A sealant cartridge is emptied by pushing its piston along the bore. This piece passes the push from the gun's rod to the piston.

- Bore: 46 mm. The cartridge can sit 1.25 mm below the rod's axis, and the rod's tip can stand up to 1.2 mm off that axis to any side.
- Rod: 7 mm, with a 9.5 mm collar behind this piece. Its tip is upset in front to a head 9.5 mm across and 1.5 mm high, which must not touch the piston.
- Push: up to 1,000 N.
- With no cartridge in the gun, it must come to rest against a front wall with a 25 mm wide slot.
- Sealant gets on it and is scraped off.
- Quantity: 300,000 a year.

The diameter lies between two limits: it must bridge the 25 mm slot, and enter a 46 mm bore that may be about 2.5 mm off centre. At 36 mm it has 5 mm of nominal clearance all round, so it still enters, and it overlaps the slot by 5.5 mm a side.

The rod's head needs a recess. The hub is therefore dished 3 mm back from the rim, which leaves the 1.5 mm head the same distance clear of the piston. The hub is flat over nearly 11 mm, enough for the 9.5 mm head and collar, with a 7.1 mm hole for the rod.

Between hub and rim runs a cone of about 20°, which makes 1.5 mm sheet much stiffer than a flat disc. The flat rim does the pushing. Its strength at 1,000 N is to be tested.

Mild steel S235 is blanked with its hole, pressed in one shallow stroke and zinc plated.

CAD program (CadQuery, mm):

```python
"""Push disc. The rim lies on z = 0 and pushes the piston; the hub is dished rearward."""

from math import atan2, tan
import cadquery as cq

DISC_D, DISH_D = 36, 28  # enters the cartridge's 46 bore
DISC_T, DISC_HUB, DISC_DISH, DISC_BEND, DISC_HOLE = 1.5, 12, 3, 3, 7.1


def outline(corners):
    """A face through corners (x, y, radius)."""
    points = [c[:2] for c in corners]
    face = cq.Sketch().polygon(points + points[:1])
    for x, y, radius in corners:
        if radius:
            face = face.reset().vertices(cq.selectors.NearestToPointSelector((x, y, 0))).fillet(radius)
    return face.reset()


shift = DISC_T * tan(atan2(2 * DISC_DISH, DISH_D - DISC_HUB) / 2)

# half section of the sheet: front face outwards, rear face back to the hole
section = outline([
    (DISC_HOLE / 2, DISC_DISH, 0),
    (DISC_HUB / 2, DISC_DISH, DISC_BEND),
    (DISH_D / 2, 0, DISC_BEND + DISC_T),
    (DISC_D / 2, 0, 0),
    (DISC_D / 2, DISC_T, 0),
    (DISH_D / 2 + shift, DISC_T, DISC_BEND),
    (DISC_HUB / 2 + shift, DISC_DISH + DISC_T, DISC_BEND + DISC_T),
    (DISC_HOLE / 2, DISC_DISH + DISC_T, 0),
])

result = cq.Workplane("XZ").placeSketch(section).revolve(360, (0, 0, 0), (0, 1, 0))
```
